Two of these tie the left and right sides of a spraying drone's frame together, one at each end; that makes 4,000 a year. Take the member's centre as datum, with x along the drone, y across and z up.

Hinge brackets sit on both ends at y = ±170, each with four M6 screws at x ±26.5, z ±21. Each has a 30 mm square window, through which the arm's cables, and at the rear a hose, leave the member's inside. The plastic pods are screwed on above and below with M4 at x ±26.5, y ±94. Equipment sits on top, held by M4 at x ±26.5, y ±68. These faces lie at z = ±28.

Cables pass upright through 32 mm bushes at x 0, y ±124, and lengthwise through 22 mm bushes at y ±156, z 0. The side beams end 34 mm from the centre in x.

At full thrust the rotors bend the member with 257 N m in the upright plane. It gets wet with spray.

Everything here is a straight box with screws in its corners, which suits an extrusion: 6063-T6, sawn to 340 mm, then drilled and tapped in a jig.

The section is 66 × 56 mm with 2 mm walls. Its corners are thickened over 12 mm. They take the M6 threads in the ends, 17 mm deep, and give the M4 screws about 12 mm of metal, so no nuts or inserts are needed inside.

It is weakest, about equally, at the M4 threads and at the 32 mm cable holes in the top and bottom walls. The corners keep the section modulus there at about 12,000 mm³, so 257 N m makes 21 MPa. The 22 mm holes lie at mid-height, where bending is least.

At the ends the moment pulls on two screws, 42 mm from the other pair, with about 3 kN each. Anodising protects it against the spray.

The model, in FreeCAD:

```python
"""Cross member."""

import math
import FreeCAD as App
import Part
from FreeCAD import Vector

BEAM_Y = 170
CROSS_W, CROSS_H, CROSS_WALL, CROSS_CORNER = 66, 56, 2, 12
PORT_X, PORT_Z = 26.5, 21  # screws in the cross member's corners
WELL_Y, SHELF_Y = 94, 68  # screws of the pods, and of the tray and the power box
CROSS_WAY_Y = 124
CROSS_WAY_D = 32
BEAM_WAY_Y = 156
BEAM_WAY_D = 22
PITCH = {3: 0.5, 4: 0.7, 5: 0.8, 6: 1, 8: 1.25, 10: 1.5, 24: 2}
X, Y, Z = Vector(1, 0, 0), Vector(0, 1, 0), Vector(0, 0, 1)


def outline(*corners):
    """A face at the +y end through (x, z) corners; the third number rounds that corner."""
    points = [Vector(x, BEAM_Y, z) for x, z, r in corners]
    arcs = []
    for i, (x, z, r) in enumerate(corners):
        p = points[i]
        u = (points[i - 1] - p).normalize()
        v = (points[(i + 1) % len(points)] - p).normalize()
        half = u.getAngle(v) / 2
        reach = r / math.tan(half)
        middle = p + (u + v).normalize() * (r / math.sin(half) - r)
        arcs.append((p + u * reach, middle, p + v * reach))
    edges = []
    for i, (start, middle, end) in enumerate(arcs):
        edges.append(Part.Arc(start, middle, end).toShape())
        edges.append(Part.LineSegment(end, arcs[(i + 1) % len(arcs)][0]).toShape())
    return Part.Face(Part.Wire(edges))


def both_sides(*half):
    """Corners on +x, and their mirror images."""
    return [*half, *((-c[0], *c[1:]) for c in half[::-1])]


def bore(at, along, d, depth, thread=0):
    """A plain hole, or a blind one tapped as deep as the thread."""
    at = Vector(*at)
    if not thread:
        return Part.makeCylinder(d / 2, depth, at, along)
    core = d - PITCH[d]
    return Part.makeCylinder(d / 2, thread, at, along).fuse([
        Part.makeCylinder(core / 2, depth - thread, at + along * thread, along),
        Part.makeCone(core / 2, 0, 0.3 * core, at + along * depth, along),
    ])


CROSS_OUTLINE = outline(*both_sides((CROSS_W / 2, -CROSS_H / 2, 2), (CROSS_W / 2, CROSS_H / 2, 2)))
_w, _h = CROSS_W / 2 - CROSS_WALL, CROSS_H / 2 - CROSS_WALL
_corner = [(_w, _h - CROSS_CORNER, 1), (_w - CROSS_CORNER + 3, _h - CROSS_CORNER + 3, 3), (_w - CROSS_CORNER, _h, 1)]
CROSS_VOID = outline(*both_sides(*((x, -z, r) for x, z, r in _corner[::-1]), *_corner))
PORTS = [(x, z) for x in (-PORT_X, PORT_X) for z in (-PORT_Z, PORT_Z)]
CROSS_BORES = [
    *(bore((x, side * BEAM_Y, z), Y * -side, 6, 21, 17) for side in (1, -1) for x, z in PORTS),
    *(bore((x, y, up * CROSS_H / 2), Z * -up, 4, 15) for x in (-PORT_X, PORT_X) for y, up in (
        (-WELL_Y, 1), (WELL_Y, 1), (-WELL_Y, -1), (WELL_Y, -1), (-SHELF_Y, 1), (SHELF_Y, 1))),
    *(bore((0, side * CROSS_WAY_Y, CROSS_H / 2), Z * -1, CROSS_WAY_D, CROSS_H) for side in (1, -1)),
    *(bore((CROSS_W / 2, side * BEAM_WAY_Y, 0), X * -1, BEAM_WAY_D, CROSS_W) for side in (1, -1)),
]

length = Y * (-2 * BEAM_Y)
member = CROSS_OUTLINE.extrude(length).cut(CROSS_VOID.extrude(length))
member = member.cut(CROSS_BORES)

result = member
Part.show(result)
```
